- Carries the induced current in the rotor of a two-pole pump motor, at about 3,440 rpm and up to 0.31 N m in normal running.
- Rotor core: laminated steel, 61.3 mm in diameter and 28 mm long. It has 30 closed slots of 26 mm² each, between 20.0 and 29.8 mm from the axis, skewed by 15° over the length. The bars fill them and are joined at both ends.
- Shaft: a 20 mm collar bears on the core's rear face, so that face must stay bare there.
- The finished rotor is pushed through the stator's 62 mm bore.
- Room at the ends: the end turns leave 71 mm in diameter. The nearest bearing housing is 26 mm from the core's rear face, and 34 mm are free in front.
- The air inside the motor is dry.
- 4,000 a year.

Thirty skewed bars cannot be slid in and joined cheaply, so the cage is die-cast through the core in one shot, bars and rings together. A380 fills the narrow slots well. It conducts less than pure aluminium, so the rings are made large.

- **Ring section about 195 mm²:** in a two-pole cage the ring carries 1 / (2 × sin 6°) = 4.8 times a bar's current. It has 195 / 26 = 7.5 times a bar's area, so its current is less dense than in the bars.
- **L-shaped ring:** a web 7 mm thick on the core's face, and a rim reaching 19 mm out under the end turns. A plain ring of that area and width would be over 11 mm thick and more prone to shrinkage pores.
- **Outside 60.3 mm:** it covers the bars, leaves a 0.5 mm edge of core for the die to close on, and passes the stator's bore.
- **Bore 26 mm:** it clears the shaft's collar by 3 mm all round.

CAD program (CadQuery, mm):

```python
"""Rotor cage."""

import math
import cadquery as cq

CORE_L = 28
STATOR_BORE = 62
AIR_GAP = 0.35
ROTOR_D = STATOR_BORE - 2 * AIR_GAP
SLOTS = 24
BARS, BAR_ENDS_R, ROTOR_TOOTH_W, SKEW = 30, (21, 28.1), 2.4, 360 / SLOTS
END_RING_R, END_RING_T, END_RING_L = 13, 7, 19


def pear(plane, count, centres, tooth):
    """One of count round-ended rooms between parallel teeth, on the x axis."""
    half = math.radians(180 / count)
    (foot, small), (head, large) = ((r, r * math.sin(half) - tooth / 2) for r in centres)
    s, c = math.sin(half), math.cos(half)
    return (
        plane.moveTo(head - large * s, -large * c)
        .threePointArc((head + large, 0), (head - large * s, large * c))
        .lineTo(foot - small * s, small * c)
        .threePointArc((foot - small, 0), (foot - small * s, -small * c))
        .close()
    )


def rotor_bar():
    """Skewed by one stator slot; it reaches 1 into each end ring"""
    length = CORE_L + 2
    plane = cq.Workplane("XY", origin=(0, 0, -length / 2))
    return pear(plane, BARS, BAR_ENDS_R, ROTOR_TOOTH_W).twistExtrude(length, SKEW * length / CORE_L)


outer, face, bar = ROTOR_D / 2 - 0.5, CORE_L / 2, rotor_bar().val()

ring_profile = (
    cq.Sketch()
    .polygon([
        (END_RING_R, face),
        (outer, face),
        (outer - 0.4, face + END_RING_L),
        (outer - END_RING_T + 0.6, face + END_RING_L),
        (outer - END_RING_T, face + END_RING_T),
        (END_RING_R + 0.4, face + END_RING_T),
        (END_RING_R, face),
    ])
    .vertices("not <Y")
    .fillet(1)
)
rings = (
    cq.Workplane("XZ")
    .placeSketch(ring_profile)
    .revolve(360, (0, 0, 0), (0, 1, 0))
    .mirror("XY", union=True)
)
bars = cq.Workplane("XY").polarArray(0, 0, 360, BARS).eachpoint(lambda loc: bar.moved(loc))

result = rings.union(bars)
```
